Design the sheet for the stator of a three-phase hybrid stepper, 2 N m, up to 2,000 rpm. The finished stack is 40 mm long and is also the motor's outer wall, 57 mm square.

All positions are from the shaft's axis. The rotor is 34.86 across with 50 teeth and needs 0.07 of air all round. Six coils of 28 turns, 0.6 wire, are wound in place by a needle; neighbouring coils must be 120 electrical degrees apart. Four M3 tie screws pass at (−16, −25), (25, −16), (16, 25) and (−25, 16). M4 mounting screws with 7 mm heads come in along the four corners, at 23.57 from both centre lines. End bells centre in the bore with 34.99 spigots.

The flux alternates at up to 1,667 Hz. We need 1.6 million sheets a year.

Alternating flux calls for sheets of electrical steel: M400-50A, 0.5 thick, from a progressive die. Thinner sheet would lose less at 1,667 Hz, but costs more. The bore is 35, honed after stacking.

Six poles at 60 degrees, against 50 rotor teeth, give the 120 electrical degrees. Each pole carries eight teeth at the rotor's 7.2 degree pitch, with gaps 1.35 wide and 0.7 deep. That leaves a slot mouth of 2.1 for the needle.

The poles are 8.4 wide. The yoke is only 3.2 where a slot faces a flat side. With neighbouring poles 120 electrical degrees apart, it carries up to 0.58 of a pole's alternating flux, which would like 4.9. The 57 mm frame leaves no more beside the winding, so that spot runs at about 1.5 times the pole's alternating flux density.

The corners are relieved with a 4.4 radius round the mounting screws, which clears their 7 mm heads. A 1.4 mm groove in each relief takes a weld seam. The tie screws pass through 3.4 holes outside the slots.

The part in build123d (millimetres):

```python
"""Stator lamination."""

from math import cos, radians, sin, sqrt, tan
from build123d import *

FRAME = 57
RELIEF, RELIEF_R, LOBE_R = 9.3, 4.4, 2  # corner reliefs for the mounting screws
SCREW_NEAR, SCREW_FAR = 16, 25
TIE_SCREWS = [(-SCREW_NEAR, -SCREW_FAR), (SCREW_FAR, -SCREW_NEAR), (SCREW_NEAR, SCREW_FAR), (-SCREW_FAR, SCREW_NEAR)]
M3_CLEAR = 3.4
SHEET = 0.5
BORE_D, POLES, POLE_W = 35, 6, 8.4
POLE_ANGLE = 360 / POLES
SHOE_R, YOKE_R, SLOT_LEAN, SLOT_MOUTH = 20.1, 25, 20, 2.1  # from each flank of a pole, shoe and yoke lean back toward the bore
TEETH, POLE_TEETH, TOOTH_GAP, GAP_DEPTH = 50, 8, 1.35, 0.7
TOOTH_ANGLE = 360 / TEETH
WELD_GROOVE_D = 1.4


def slope(depth, angle):
    return depth * tan(radians(angle))


def body_outline(z=0):
    """The square of the body, with its corners relieved for the mounting screws."""
    with BuildSketch(Plane.XY.offset(z)) as sketch:
        Rectangle(FRAME, FRAME)
        with GridLocations(FRAME, FRAME, 2, 2):
            RectangleRounded(2 * RELIEF, 2 * RELIEF, RELIEF_R, mode=Mode.SUBTRACT)
        fillet([v for v in sketch.vertices() if max(abs(v.X), abs(v.Y)) > FRAME / 2 - 0.01], LOBE_R)
    return sketch.sketch


def slot_wall(r, inset, off):
    """The back of the shoes or the face of the yoke in the slot above the pole on the x axis: at one flank, in the middle, at the other flank.

    It starts r from the axis; inset is the distance from the flanks, off the distance outward from this wall.
    """
    corner = Vector(r + off / cos(radians(SLOT_LEAN)) - slope(inset, SLOT_LEAN), POLE_W / 2 + inset)
    half = radians(POLE_ANGLE / 2)
    middle = (corner.X + slope(corner.Y, SLOT_LEAN)) / (cos(half) + slope(sin(half), SLOT_LEAN))
    return [corner, Vector(middle, 0).rotate(Axis.Z, POLE_ANGLE / 2), Vector(corner.X, -corner.Y).rotate(Axis.Z, POLE_ANGLE)]


def slot_corners(inset=0):
    """A winding slot, between the flanks, shoes and yoke of two poles."""
    return [(p.X, p.Y) for p in slot_wall(YOKE_R, inset, -inset) + slot_wall(SHOE_R, inset, inset)[::-1]]


groove_r = (FRAME / 2 - RELIEF + RELIEF_R) * sqrt(2) - RELIEF_R
outline, gaps = body_outline(), (POLE_TEETH - 2) * TOOTH_ANGLE
with BuildPart() as sheet:
    with BuildSketch():
        add(outline)
        Circle(BORE_D / 2, mode=Mode.SUBTRACT)
        with PolarLocations(0, POLES):
            Polygon(*slot_corners(), align=None, mode=Mode.SUBTRACT)
        with PolarLocations(SHOE_R, POLES, POLE_ANGLE / 2):
            Rectangle(6, SLOT_MOUTH, mode=Mode.SUBTRACT)
        # Eight teeth on each pole, at the rotor's pitch
        with PolarLocations(0, POLES):
            with PolarLocations(BORE_D / 2 + GAP_DEPTH - TOOTH_GAP / 2, POLE_TEETH - 1, -gaps / 2, gaps, endpoint=True):
                Circle(TOOTH_GAP / 2, mode=Mode.SUBTRACT)
        with Locations(TIE_SCREWS):
            Circle(M3_CLEAR / 2, mode=Mode.SUBTRACT)
        # Grooves for the weld seams along the stack
        with PolarLocations(groove_r, 4, 45):
            Circle(WELD_GROOVE_D / 2, mode=Mode.SUBTRACT)
    extrude(amount=SHEET)

result = sheet.part
```
